Customers want to carry a small unit of their own on the robot's elbow. It measures up to 100 × 140 × 80 mm, weighs up to 2 kg, and is held by the customer's straps. Design what it sits in.

Datum: the centre of a machined pad on the back of the elbow, 38 mm wide and 84 mm high. x points forward into the elbow, y to the left, z up.

- Everything must lie behind the pad, at negative x.
- As the elbow turns, the lower arm and its stop pass on the left. Keep below y 66.
- The unit must be sheltered on the left, above and below. It is loaded and wired from the rear or the right.
- The elbow turns through 312° and brakes hard: allow three times the unit's weight, in any direction.
- Coolant splash.
- 3,000 a year.

Shelter on three sides and a wall to bolt on make a box with two open sides. One sheet gives all of it: a left panel, with top, bottom and front flanges bent inward from it.

Inside there are about 118 mm of length, 167 mm of height and over 90 mm of depth, so the unit fits with room for plugs and straps. The outer face lies at y 59, 7 mm short of the passing stop.

A strap drawn round the top and bottom flanges would rest on their edges and pass 15 mm clear of an 80 mm deep unit. So each of these two flanges has two slots of 30 × 5 mm for 25 mm straps, 50 mm apart and 20 mm from the left panel. Each strap runs through an upper and a lower slot and round the outside of the left panel, where 2 mm of webbing leaves 5 mm to the passing stop. Two straps drawn to 200 N then press the unit on the panel with about 780 N. Coolant can bring the friction down to 0.1. That still holds 78 N, against 59 N for three times its weight; straps drawn to only 100 N would let a wet unit slide out at the rear. The buckles belong on the right, away from the stop.

The front flange bears on the pad with two M8 screws, 40 mm apart. Three times 2 kg is 59 N. At 60 mm from the pad that makes 3.53 N m. The tray's own 1.3 kg, 48 mm from the pad, adds 1.84 N m. The flange is 152 mm wide, but the pad backs only 84 mm of it, and two 9 mm holes leave 66 mm. In 3.04 mm sheet the 5.4 N m make about 53 MPa there, against the 235 MPa at which S235 yields.

S235 is laser cut and gets three bends. A 4 mm square notch at each front corner keeps the folds from tearing into each other. Tumbling takes off the sharp edges, and powder coating follows.

The model, in OpenSCAD:

```openscad
/*
Equipment tray. The yellow tray behind the elbow.

The origin is the middle of the left panel's inner face, at -64, 56, 0 from the brief's datum; here x points forward, y down and z to the left.
The places in TRAY and TRAY_BOLTS count from the elbow's axis, with the brief's directions; the pad's centre is at -180, 92, -25 there.
*/

$fn = 96;
eps = 0.01;

SHEET = 3.04;
SHEET_RADIUS = 3.5;

TRAY_PLACE = [-244, 148, -25];
TRAY_HIGH = 160;
TRAY_DEEP = 92;
TRAY_PAD = -180;

TRAY_BOLTS = [for (z = [-45, -5]) [TRAY_PAD, 92, z]];
CLEARANCE = 9;  // for M8

// for 25 mm straps; its middle is that far off the left panel's inner face
SLOT_LONG = 30;
SLOT_WIDE = 5;
SLOT_PITCH = 50;
SLOT_OFF = 20;

bend = SHEET + SHEET_RADIUS;
front = TRAY_PAD - TRAY_PLACE.x - bend;
relief = 8;  // square, centred on the front corners
lap = 1;     // of a bend into the flats on both sides of it

function arc(r, from, to) =
    let (n = $fn / 4)
    [for (k = [0 : n]) let (a = from + (to - from) * k / n) [r * cos(a), r * sin(a)]];

// A slot with round ends.
module oblong(long, wide) {
    hull()
        for (side = [-1, 1])
            translate([side * (long - wide) / 2, 0])
                circle(d = wide);
}

// A plain flange's face.
module leaf(wide, long, corner) {
    hull() {
        translate([-wide / 2, 0])
            square([wide, long - corner]);
        for (side = [-1, 1])
            translate([side * (wide / 2 - corner), long - corner])
                circle(r = corner);
    }
}

// A bend at the edge, and the face beyond it, less the children.
// The edge lies along x, and y points off the sheet.
module flange(wide, long, corner) {
    translate([0, 0, -SHEET_RADIUS]) {
        rotate([90, 0, 90])
            linear_extrude(wide, center = true)
                polygon(concat(
                    [[bend, -lap]],
                    arc(bend, 0, 90),
                    [[-lap, bend], [-lap, SHEET_RADIUS]],
                    arc(SHEET_RADIUS, 90, 0),
                    [[SHEET_RADIUS, -lap]]
                ));
        translate([0, SHEET_RADIUS, 0])
            rotate([-90, 0, 0])
                linear_extrude(SHEET)
                    difference() {
                        leaf(wide, long, corner);
                        children();
                    }
    }
}

module strap_slots() {
    for (x = [-SLOT_PITCH / 2, SLOT_PITCH / 2])
        translate([x, SLOT_OFF - SHEET_RADIUS])
            oblong(SLOT_LONG, SLOT_WIDE);
}

module bolt_holes() {
    for (p = TRAY_BOLTS)
        translate([p.z - TRAY_PLACE.z, TRAY_PLACE.y - p.y - SHEET_RADIUS])
            circle(d = CLEARANCE);
}

module side_panel() {
    difference() {
        translate([-front, -TRAY_HIGH / 2, 0])
            cube([2 * front, TRAY_HIGH, SHEET]);
        for (y = [-TRAY_HIGH / 2, TRAY_HIGH / 2])
            translate([front - relief / 2, y - relief / 2, -eps])
                cube([relief, relief, SHEET + 2 * eps]);
    }
}

union() {
    side_panel();

    for (turn = [0, 180])
        translate([-relief / 4, 0, 0])
            rotate([0, 0, turn])
                translate([0, TRAY_HIGH / 2, 0])
                    flange(2 * front - relief / 2, TRAY_DEEP, 12)
                        strap_slots();

    translate([front, 0, 0])
        rotate([0, 0, -90])
            flange(TRAY_HIGH - relief, TRAY_DEEP, 6)
                bolt_holes();
}
```
